- The outer half of a toy robot's closed left fist, fixed to the forearm.
- Datum: the forearm's end face, on its axis. The fist's joint plane contains this axis.
- Forearm: an eight-sided hole, 14.5 across flats, with corners on the joint plane, in a 1.8 wall. The forearm closes round it in two halves.
- A screw boss in the forearm has its face 1.8 outward of the joint plane, 7.6 inside the end face and 9 above the axis. Its screw comes from the inner side.
- Inner half of the fist: one screw from the inner side, 16 beyond the end face and 4 below the axis.
- Load: 67 N at the fist's tip, at most 35 from the end face, in any direction. No play at the wrist.
- A grip hole, 11 x 6, opens at the top across the joint.
- Both screws: tapping, 2.6 x 8.
- Drops from 0.9 m; 60,000 a year.

67 N at 35 mm is 2.3 N·m at the wrist. Half of an eight-sided peg, 14.4 mm across flats, carries it into the forearm's wall. With both halves together the hollow section has about 210 mm³ of modulus, so it sees 11 MPa, low for ABS. Behind the wall the peg widens to a flange that cannot pull out once the forearm is closed.

Flats alone would leave a little play. A lug 1.8 mm thick therefore reaches along the joint plane to the forearm's boss, where one screw draws it tight. It belongs to this half only.

The half is injection moulded in white ABS with a 1.8 mm wall. Knuckle and four fingers at 8 mm pitch all face the pull. One 5.4 mm boss takes the inner half's screw, and a 0.8 mm lip locates it. The gate is under the little finger.

Solid on the hand, the fingers would be 3.5 to 4.3 mm thick, and would cool slowly and could sink where they show. Each is therefore hollowed from inside to a wall of about 1.8 mm, and the lip stops at the hollows.

CAD program (FreeCAD, mm):

```python
"""Fist outer.

The origin is the elbow: the middle of the forearm's end face, on its axis, lies at (-48, -4, 0). The fist points to -X,
up is +Y and outward is +Z. It is drawn toward +X and mirrored at the end. The front half is this outer one, the back half the inner.
"""

import math
import FreeCAD as App
import Part
from FreeCAD import Vector

WALL = 1.8
DRAFT = 1.0  # degrees, on the skin
FINE_DRAFT = 0.6  # degrees, on recesses, ribs and bosses
BLEND = 0.8  # edge radius of raised details
FAR = 70  # further than any wall lies from its parting
LEAD_IN = 0.3
LIP_T, LIP_H, LIP_PLAY = 0.8, 1.2, 0.1  # the inner part of a front half's wall stands on into a rebate in the back half
SEAT_GAP = 0.1  # between a limb and the wall that it is keyed into
PILOT_D, PILOT_DEEPEST, CLEAR_D, BOSS_D = 2.05, 20, 2.9, 5.4


def form(*corners, radius=WALL, at=0):
    """One armour plate or mass: its corners, edge radius and place along Y. One with a radius under the wall stays solid."""
    return corners, radius, at


def rectangle(u0, u1, v0, v1):
    return ((u0, v0), (u1, v0), (u1, v1), (u0, v1))


def slope(degrees):
    return math.tan(math.radians(degrees))


FOREARM_T, WRIST = -4, 48  # the forearm's own axis lies under the elbow; it ends at the wrist
FINGER_T, FINGER_PITCH = -21, 8
FINGER = (*((s, t, h) for t in (0, 8.6) for s, h in ((66, 15.5), (76, 13), (79.5, 7), (78.5, -7), (73, -11), (67, -11))),
          *((s, t, h) for t in (2, 6.6) for s, h in ((67, 19), (78.5, 15.5), (82.7, 8), (81.7, -7.5), (75, -13.7), (67, -14.5))))
FIST = (
    form((WRIST + SEAT_GAP, 7, 10), (WRIST + SEAT_GAP, -16, 10), (WRIST + SEAT_GAP, 7, -11), (WRIST + SEAT_GAP, -16, -11), (55, 10, 15), (55, -19, 15), (68, 10, 17.5), (68, -20, 17.5), (77, 9.5, 14), (77, -20, 14), (81, 9.5, 7), (81, -20, 7),
         (81, 9.5, -7), (81, -20, -7), (74, 9, -12), (74, -20, -12), (58, -19, -14), radius=3),  # hand
    form((WRIST + 1.5, 15, 9), (WRIST + 1.5, 15, -9), (60, 16, 9), (60, 16, -9), (WRIST + 1.5, 2, 10.5), (61, 2, 10.5), (WRIST + 1.5, 2, -10.5), (61, 2, -10.5)),  # plate over the thumb's root
    form((55, 12.5, -6), (55, 11, -14), (75, 12, -6), (73, 10, -15), (54, 1, -15.5), (73, 1, -16.5), (76, 2, -8)),  # thumb
    form((56, 12.5, 6), (57, 12, 14), (75, 12.5, 6), (73, 11.5, 15), (56, 2, 16), (74, 2, 16.5)),  # first knuckle
    *(form(*FINGER, radius=BLEND, at=FINGER_T + k * FINGER_PITCH) for k in range(4)),
)
GRIP_HOLE = ((62, 73), 3)  # from and to along the fist, half width
# The room inside a finger leaves it a wall like the hand's. It reaches under the parting, so that the lip stops there
FINGER_ROOM = (*((s, t, h) for t in (0, 8.6) for s, h in ((66, 15.5), (76, 13), (79.5, 7), (79.5, -8), (66, -8))),
               *((s, t, h) for t in (2, 6.6) for s, h in ((67, 18.6), (78.2, 15.5), (82.7, 8), (82.7, -8))))
FIST_ROOM = (*FIST, *(form(*FINGER_ROOM, at=FINGER_T + k * FINGER_PITCH) for k in range(4)))
KEY_R = 7.8
KEY = ((2.05, KEY_R), (2.2, 9.5), (4, 9.5), (4.2, 5))
LUG, LUG_SCREW, LUG_ROOT, LUG_HALF = (2.4, 10.7), (7.6, -9), 6.1, 3.2  # a lug on the peg is screwed tight to the forearm's boss, so that the joint has no play
KEY_ROOT = 1.5
FIST_POST = (64, -8)


def convex(points):
    """The convex outline round some points, anticlockwise."""
    def chain(row):
        out = []
        for p in row:
            while len(out) > 1 and (out[-1][0] - out[-2][0]) * (p[1] - out[-2][1]) - (out[-1][1] - out[-2][1]) * (p[0] - out[-2][0]) < 1e-6:
                out.pop()
            out.append(p)
        return out[:-1]

    row = sorted({(round(p[0], 9), round(p[1], 9)) for p in points})
    return chain(row) + chain(row[::-1])


def sides(outline):
    """Each side's first corner and outward normal."""
    ends = list(zip(outline, (*outline[1:], outline[0])))
    way = math.copysign(1, sum(a[0] * b[1] - a[1] * b[0] for a, b in ends))
    return [(a, Vector(b[1] - a[1], a[0] - b[0], 0).normalize() * way) for a, b in ends]


def grown(outline, by):
    edges = sides(outline)
    moved = [Vector(p[0], p[1], 0) + (m + n) * (by / (1 + m.dot(n))) for (_, m), (p, n) in zip(edges[-1:] + edges, edges)]
    return [(p.x, p.y) for p in moved]


def skeleton(corners, radius):
    """A form's corners, drawn in by its edge radius, and the outline on the parting that gives every side its draft."""
    heights = [c[2] for c in corners]
    heights = [h and h * (1 - radius / (max(heights) if h > 0 else -min(heights))) for h in heights]
    columns = []
    for column in list(zip(*corners))[:2]:
        low, high = min(column), max(column)
        under, over = (radius + max(way * (c - end) + abs(h) * slope(DRAFT) for c, h in zip(column, heights)) for way, end in ((-1, low), (1, high)))
        columns.append([low + under + (c - low) * (1 - (under + over) / (high - low)) for c in column])
    points = list(zip(*columns, heights))
    waist = rectangle(-500, 500, -500, 500)
    for _, n in sides(convex(points)):
        reach = max(n.x * u + n.y * v + abs(h) * slope(DRAFT) for u, v, h in points)
        kept = []
        for p, q in zip(waist, (*waist[1:], waist[0])):
            s, t = (n.x * c[0] + n.y * c[1] - reach for c in (p, q))
            kept += [p] * (s <= 0) + ([tuple(p[k] + (q[k] - p[k]) * s / (s - t) for k in (0, 1))] if s * t < 0 else [])
        waist = kept
    return [p for p in points if p[2]], waist


def flat_sided(outlines):
    """The solid that some flat faces enclose."""
    faces = [Part.Face(Part.makePolygon([Vector(*p) for p in (*outline, outline[0])])) for outline in outlines]
    return Part.makeSolid(Part.makeShell(faces))


def facets(corners, radius):
    """The faceted solid through a form's skeleton, one face to a plane."""
    points, waist = skeleton(corners, radius)
    ends = []
    for p in (*points, *((u, v, 0) for u, v in waist)):
        p = Vector(*p)
        if all((p - q).Length > 1e-6 for q in ends):
            ends.append(p)
    faces = {}
    for i in range(len(ends)):
        for j in range(i):
            for k in range(j):
                at = ends[i]
                normal = (ends[j] - at).cross(ends[k] - at)
                if normal.Length < 1e-3:
                    continue
                normal.normalize()
                heights = [(p - at).dot(normal) for p in ends]
                if max(heights) > 1e-6:
                    if min(heights) < -1e-6:
                        continue
                    normal = normal * -1
                on = tuple(m for m, h in enumerate(heights) if abs(h) < 1e-6)
                if on in faces:
                    continue
                x_dir = (ends[j] - at).normalize()
                y_dir = normal.cross(x_dir)
                flat = {(round((ends[m] - at).dot(x_dir), 9), round((ends[m] - at).dot(y_dir), 9)): ends[m] for m in on}
                faces[on] = [flat[p] for p in convex(flat)]
    return flat_sided(faces.values())


def mass(f, inset=0):
    """A form with its edges blended; with an inset of one wall, the room inside it."""
    corners, radius, at = f
    solid = facets(corners, radius)
    if radius > inset:
        solid = solid.makeOffsetShape(radius - inset, 1e-6, inter=True)
    return solid.translated(Vector(0, at, 0))


def united(shapes):
    *rest, last = [solid for shape in shapes for solid in shape.Solids]
    return last.multiFuse(rest) if rest else last


def prism(outline, start, end, grow=0.0, draft=FINE_DRAFT):
    """An outline drawn out along the pull. It narrows from start to end by the draft; a negative draft widens it."""
    near, far = ([(u, v, h) for u, v in grown(outline, by)] for h, by in ((start, grow), (end, grow - abs(end - start) * slope(draft))))
    return flat_sided([near, far, *([near[k - 1], near[k], far[k], far[k - 1]] for k in range(len(near)))])


def through_parting(outline, half):
    """An outline drawn out to both sides of the parting, with draft."""
    return united([prism(outline, 0, half), prism(outline, 0, -half)])


def slab(low, high):
    """A block wider than the fist, between two heights."""
    return Part.makeBox(60, 60, high - low, Vector(35, -30, low))


def octagonal(stations):
    """A solid with eight flats through stations of (along, radius at the corners), with two corners on the parting."""
    wires = []
    for along, radius in stations:
        corners = [Vector(WRIST - along, FOREARM_T + radius * math.cos(k * math.pi / 4), radius * math.sin(k * math.pi / 4)) for k in range(8)]
        wires.append(Part.makePolygon(corners + corners[:1]))
    return Part.makeLoft(wires, True, True)


def ceiling(inside, at):
    """How far a room reaches along the pull at a place."""
    line = Part.makeLine(Vector(*at, -FAR), Vector(*at, FAR))
    return max(v.Z for v in line.common(inside).Vertexes)


def pilot(at, end):
    """A screw's pilot hole, with its lead-in."""
    depth, r = min(end, PILOT_DEEPEST), PILOT_D / 2
    lead_in = Part.makeCone(r + LEAD_IN + 0.2, r, LEAD_IN + 0.2, Vector(*at, -0.2))
    return lead_in.fuse(Part.makeCone(r, r - depth * slope(FINE_DRAFT), depth - LEAD_IN, Vector(*at, LEAD_IN)))


def seam(forms, ports):
    """The room and the inner part of its wall, just behind the parting: the front half keeps it as a lip that stops at each port."""
    outer = WALL - LIP_T
    gaps = []
    for port in ports:
        outline = convex([(v.X, v.Y) for wire in port.slice(Vector(0, 0, 1), 0.05) for v in wire.Vertexes])
        gaps.append(prism(outline, 1, -2 * LIP_H, LIP_PLAY, -FINE_DRAFT))
    layer = slab(-LIP_H, 0.5)
    band = united([mass(f, outer).common(layer) for f in forms if f[1] >= WALL and min(c[2] for c in f[0]) < 0])
    return band.cut(gaps)


def placed(outline):
    """Points of the peg's plane, in the piece's coordinates."""
    return [(WRIST - u, FOREARM_T - v) for u, v in outline]


def flat_lug():
    """The wrist's lug, on the parting of the peg's front half."""
    (start, end), (_, aside) = LUG, LUG_SCREW
    lug = prism(placed(((start, -LUG_ROOT), (end, -LUG_ROOT), (end, aside - LUG_HALF + 1.5), (end - 1.5, aside - LUG_HALF), (start, aside - LUG_HALF))), 0, WALL)
    return lug.cut(Part.makeCylinder(CLEAR_D / 2, WALL + 1, Vector(*placed([LUG_SCREW])[0], -0.5)))


keyed_peg = octagonal([(-KEY_ROOT, KEY_R), *KEY])
keyed_bore = octagonal([(-KEY_ROOT - 2.5, KEY_R - 2), (KEY[-1][0] + 0.4, KEY_R - 2)])
(grip_start, grip_end), grip_half = GRIP_HOLE
fist_ports = [keyed_bore, through_parting(rectangle(grip_start, grip_end, 5, 14), grip_half)]

fist_skin = united([*(mass(f) for f in FIST), keyed_peg])
room = united([mass(f, WALL) for f in FIST_ROOM if f[1] >= WALL])

# All that is cut from the skin to leave the shell on the front side of its parting
boss = Part.makeCone(BOSS_D / 2, BOSS_D / 2 + FAR * slope(FINE_DRAFT), FAR, Vector(*FIST_POST, 0))
other_half = slab(-30, 0).cut(seam(FIST, fist_ports))
hollow = united([other_half, room]).cut(boss)

fist = fist_skin.cut([*hollow.Solids, pilot(FIST_POST, ceiling(room, FIST_POST)), *fist_ports])
fist = fist.fuse(flat_lug()).removeSplitter()

result = fist.mirror(Vector(0, 0, 0), Vector(1, 0, 0))
Part.show(result)
```
